Back wall of a 230 V heat sealer; it carries the mains parts. Positions are (x, z) in mm: x from the middle, rightwards seen from the front; z from the bench.

- Space: 176 wide, z = 15 to 309.
- Base: M4 threads (±50, 25).
- Side panels and cover lap the outside, with M3 screws from behind at (±80, 60), (±80, 250), (±50, 301).
- Inlet: body 27 x 31 at (-45, 58), M3 at ±18 beside it.
- Switch: body 19 x 12.7 at (15, 58), latches for a 1.5 mm wall.
- Supply, 230 g: M3 (-30, 150 ± 27.5).
- Relay: M4 (45, 108 ± 23.8).
- Fan, blowing out: bore 57 at (43, 172), M3 on a 50 square.
- Neutral block: M3 (52 ± 14, 52).
- Control board: M3 (±60, 250 ± 35), 6.5 off the wall.
- Earth terminals: M4 (-28, 85), (-8, 85).
- Fingers must not reach the fan.
- 1,500 a year.

Inlet, switch, supply and relay hang on this wall, so it can be built and wired on the bench before it goes in. It is one flat piece of DC01 steel, laser-cut and powder coated. The neighbours lap its edges, so it needs no folds.

- **Thickness:** 1.5 mm, which the switch's latches require.
- **Outline:** 173 x 291 mm leaves 1.5 mm at each side and lets the panel drop in without fitting.
- **Openings:** those for inlet and switch are 0.2 mm larger than the bodies.
- **Fan grille:** eight slots 4 mm wide keep fingers out and leave about 59% of the bore open. The bars between them are 2.5 mm, wider than the sheet is thick.
- **Threads:** 1.5 mm of sheet would give an M3 screw only three turns. The six holes for side panels and cover are therefore 4.2 mm, for clinch nuts.
- **Studs and standoffs:** relay, earth and control board get holes for pressed-in hardware, so their nuts and screws are driven from inside alone.

The part in FreeCAD (millimetres):

```python
"""Rear panel."""

import math
import FreeCAD as App
import Part
from FreeCAD import Vector

SKIN, SHEET = 1, 1.5
CLEARANCE = {3: 3.4, 4: 4.5}
CLINCH = {3: (4.2, 6.3, 1.5)}  # self-clinching nuts: shank, body, height
WIDTH = 178
FLOOR_Z = 15
TOP_Z = 310
LOW_SCREW_Z = 25
GRILLE_W = 4
GRILLE_PITCH = 6.5
INLET, ROCKER, EARTH_SPOTS, SUPPLY, RELAY, CONTROL = (-45, 58), (15, 58), [(-28, 85), (-8, 85)], (-30, 150), (45, 108), (0, 250)
FAN = (43, 172)
FAN_BORE = 57
FAN_HOLES = 50
FAN_SLOTS = 8
NEUTRAL = (52, 52)
NEUTRAL_HOLES = 28
INLET_BODY = (27, 31)
ROCKER_BODY = (19, 12.7)
RELAY_HOLES = 47.6
CONTROL_W, CONTROL_H, STANDOFF_D = 130, 80, 4.2
CONTROL_HOLES = [(s * (CONTROL_W / 2 - 5), t * (CONTROL_H / 2 - 5)) for s in (-1, 1) for t in (-1, 1)]
STUD_D = 4
SIDES = (-1, 1)
FOUR = [(s, t) for s in SIDES for t in SIDES]
RELAY_SPOTS = [(RELAY[0], RELAY[1] + t * RELAY_HOLES / 2) for t in SIDES]

# thread size, and x and z of each screw
SCREWS = {
    "Rear screw": (4, [(s * 50, LOW_SCREW_Z) for s in SIDES]),
    "Inlet screw": (3, [(INLET[0] + s * 18, INLET[1]) for s in SIDES]),
    "Fan screw": (3, [(FAN[0] + s * FAN_HOLES / 2, FAN[1] + t * FAN_HOLES / 2) for s, t in FOUR]),
    "Terminal screw": (3, [(NEUTRAL[0] + s * NEUTRAL_HOLES / 2, NEUTRAL[1]) for s in SIDES]),
    "Supply screw": (3, [(SUPPLY[0], SUPPLY[1] + t * 27.5) for t in SIDES]),
    "Flange screw": (3, [(s * 80, z) for s in SIDES for z in (60, 250)]),
    "Cover screw": (3, [(s * 50, TOP_Z - 9) for s in SIDES]),
}


def hole(x, z, d):
    """A round cutter through the sheet."""
    return Part.makeCylinder(d / 2, SHEET + 2, Vector(x, -1, z), Vector(0, 1, 0))


def window(x, z, w, h):
    """A rectangular cutter through the sheet, centred on x and z."""
    return Part.makeBox(w, SHEET + 2, h, Vector(x - w / 2, -1, z - h / 2))


def slot(x, z, length, width):
    """A cutter with round ends through the sheet, lying along x."""
    r = width / 2
    a = length / 2 - r
    low_left, low_right = Vector(x - a, -1, z - r), Vector(x + a, -1, z - r)
    top_left, top_right = Vector(x - a, -1, z + r), Vector(x + a, -1, z + r)
    wire = Part.Wire([
        Part.LineSegment(low_left, low_right).toShape(),
        Part.Arc(low_right, Vector(x + a + r, -1, z), top_right).toShape(),
        Part.LineSegment(top_right, top_left).toShape(),
        Part.Arc(top_left, Vector(x - a - r, -1, z), low_left).toShape(),
    ])
    return Part.Face(wire).extrude(Vector(0, SHEET + 2, 0))


w, h = WIDTH - 5 * SKIN, TOP_Z - FLOOR_Z - 4 * SKIN
panel = Part.makeBox(w, SHEET, h, Vector(-w / 2, 0, (FLOOR_Z + TOP_Z - h) / 2))
panel = panel.makeFillet(2, [e for e in panel.Edges if abs(e.Length - SHEET) < 1e-6])

cutters = []
for spot, (w, h) in ((INLET, INLET_BODY), (ROCKER, ROCKER_BODY)):
    cutters.append(window(*spot, w + 0.2, h + 0.2))
for x, z in CONTROL_HOLES:
    cutters.append(hole(CONTROL[0] + x, CONTROL[1] + z, STANDOFF_D))
for x, z in EARTH_SPOTS + RELAY_SPOTS:
    cutters.append(hole(x, z, STUD_D))
for z in ((k - (FAN_SLOTS - 1) / 2) * GRILLE_PITCH for k in range(FAN_SLOTS)):  # the fan's grille
    cutters.append(slot(FAN[0], FAN[1] + z, math.sqrt(FAN_BORE**2 - 4 * z**2), GRILLE_W))
for name, (d, spots) in SCREWS.items():
    clinched = name in ("Flange screw", "Cover screw")
    for x, z in spots:
        cutters.append(hole(x, z, CLINCH[d][0] if clinched else CLEARANCE[d]))

result = panel.cut(cutters)
Part.show(result)
```
